At the back of a robot's elbow, a motor looks out of an opening in the cast housing. The opening has to be closed, while the motor's plugs stay in view.

- Opening: 134 mm wide, 85 mm high, corners 26 mm. Take its centre as the origin and the flat rim round it as zero depth.
- The rim is at least 13 mm wide at the sides, but only 7.5 mm above and below. The housing's upper corners are rounded by 34 mm.
- The motor's end cap, 62 mm in diameter, stands 17 mm out of the rim, near the middle.
- A seal 1.4 mm thick when fitted lies on the rim.
- M3 threads in the rim: x = ±73 mm, at y = +14.5 and −15.5 mm.
- Exposed to dust, some spatter and knocks; 0 to 45 °C.
- 1,000 pieces a year.

Seeing the plugs means a clear cover, and knocks rule out acrylic, so it is polycarbonate. A shallow dome at 1,000 a year suits vacuum forming over a simple tool, from 3 mm sheet that ends up about 2.6 mm thick.

The motor stands 17 mm out. The dome is 20 mm deep inside and rests on 1.4 mm of seal, which leaves 4.4 mm to the motor's cap. Its sides slope by 6°, and its inner edge is rounded by 7 mm, so the sheet draws without tearing and leaves the tool.

The flange measures 156 × 99 mm with 33 mm corners. It is about 10 mm wide at the sides and 6 mm above and below, where the housing has little rim; so all four holes are at the sides. They are 4.6 mm wide, to pass the 4 mm shoulders of M3 screws. These shoulders stop on the rim, so the screws can crush neither seal nor sheet.

The part in build123d (millimetres):

```python
"""Back cover. The opening's centre is at x = 0, y = 153.5; z = 0 is the flange's underside, 1.4 mm out from the rim, and z points outward."""

from dataclasses import dataclass
from build123d import *

CUT = Mode.SUBTRACT
HERE = Location()
WAYS = {"+X": (1, 0, 0), "-X": (-1, 0, 0), "+Y": (0, 1, 0), "-Y": (0, -1, 0), "+Z": (0, 0, 1), "-Z": (0, 0, -1)}
METRIC = {3: (0.5, 3.4, 5.5, 2.5, 6.5), 4: (0.7, 4.5, 7, 3, 8), 5: (0.8, 5.5, 8.5, 4, 10), 6: (1, 6.6, 10, 5, 11),
          8: (1.25, 9, 13, 6, 15), 10: (1.5, 11, 16, 8, 18), 12: (1.75, 13.5, 18, 10, 20), 16: (2, 18, 24, 14, 33)}
CAP = "ISO4762"
STEPPED = "shoulder screw"


def facing(way, x=0, y=0, z=0):
    """A place whose own z points the given way."""
    return Plane((x, y, z), x_dir=WAYS["+Y" if "X" in way else "+X"], z_dir=WAYS[way]).location


def grid(us, vs):
    return [(u, v) for u in us for v in vs]


@dataclass(frozen=True, eq=False)
class Screws:
    """A group of socket screws, in the frame of their link. The seat lies under the heads, or flush with those that are sunk."""
    name: str
    d: int
    length: int
    grip: float
    seat: Location
    spots: list
    kind: str = CAP

    def places(self, home=HERE):
        return [home.inverse() * self.seat * Pos(*spot) for spot in self.spots]

    @property
    def copies(self):
        return [f"{self.name}-{k + 1}" for k in range(len(self.spots))]

    @property
    def tap_drill(self):
        return round(self.d - METRIC[self.d][0], 1)

    @property
    def tap_depth(self):
        return self.length - self.grip + 2 * METRIC[self.d][0]

    @property
    def drill_depth(self):
        return self.tap_depth + 2 * METRIC[self.d][0]


DRAFT = 1.2
ELBOW_BACK = -5
BACK_MOUTH, BACK_RIM = (-67, 67, 111, 196, 26), (-78, 78, 104, 203, 33)
RIM = 9
GASKET_FITTED = 1.4
COVER_WALL = 2.6
COVER_HOLE = 4.6
AT_BACK = facing("-X", ELBOW_BACK) * Rot(0, 0, 180)


def cover_screws(name, home, spots):
    """The shoulders seat on the rim when the foam is squeezed by 30%."""
    grip = GASKET_FITTED + COVER_WALL
    return Screws(name, 3, grip + 4, grip, home * Pos(0, 0, grip), spots, STEPPED)


BACK_SCREWS = cover_screws("Back cover screw", AT_BACK, grid([-73, 73], [138, 168]))


def disc(d, *spots):
    with BuildSketch() as sketch:
        with Locations(*(spots or [(0, 0)])):
            Circle(d / 2)
    return sketch.sketch


def outline(corners):
    """A polygon; a third number rounds that corner."""
    with BuildSketch() as sketch:
        with BuildLine():
            Polyline(*[c[:2] for c in corners], close=True)
        make_face()
        for u, v, r in (c for c in corners if len(c) > 2 and c[2]):
            fillet(sketch.vertices().sort_by_distance((u, v, 0))[0], r)
    return sketch.sketch


def rect(u0, u1, v0, v1, r=0):
    return outline([(u0, v0, r), (u1, v0, r), (u1, v1, r), (u0, v1, r)])


SKETCH_PLANES = {"X": Plane.YZ, "Y": Plane.XZ, "Z": Plane.XY}


def each(things):
    """One thing or a list of them, as a list."""
    return things if isinstance(things, list) else [things]


def pad(sketch, axis, start, end, mode=Mode.ADD, draft=0, at=HERE):
    """Extrudes a sketch along an axis of each place. Its coordinates are (y, z) on X, (x, z) on Y and (x, y) on Z."""
    along, plane = Vector(WAYS["+" + axis]), SKETCH_PLANES[axis]
    solid = extrude(sketch, abs(end - start), taper=draft, mode=Mode.PRIVATE)
    if plane.z_dir.dot(along) * (end - start) < 0:
        solid = solid.mirror(Plane.XY)
    add([place * Pos(along * start) * plane.location * solid for place in each(at)], mode=mode)


def lump(sketch, axis, start, end, edge, draft=DRAFT, both=False):
    """A drafted boss, rib or pocket whose far edges are rounded."""
    with BuildPart() as part:
        pad(sketch, axis, start, end, draft=draft)
        ends = part.faces().sort_by(Axis((0, 0, 0), Vector(WAYS["+" + axis]) * (end - start)))
        fillet(ends[-1].edges() + (ends[0].edges() if both else []), edge)
    return part.part


def back_plan(grow=0):
    """The back opening's rim, which is narrow above and below the motor."""
    (y0, y1, z0, z1, r), out = BACK_MOUTH, RIM + grow
    return rect(y0 - out, y1 + out, z0 - out, z1 + out, r + out) if grow else rect(*BACK_RIM)


def cover_dome(plan, high, wall=0):
    return lump(plan(wall - RIM - 1.5), "Z", 0, high + wall, 7 + wall, draft=6)


def cover(plan, high, screws):
    with BuildPart() as part:
        pad(plan(), "Z", 0, COVER_WALL)
        add(cover_dome(plan, high, COVER_WALL))
        add(cover_dome(plan, high), mode=CUT)
        pad(disc(COVER_HOLE, *screws.spots), "Z", 0, COVER_WALL, CUT)
    return part.part


BACK_COVER = (back_plan, 20, BACK_SCREWS)

result = cover(*BACK_COVER)
```
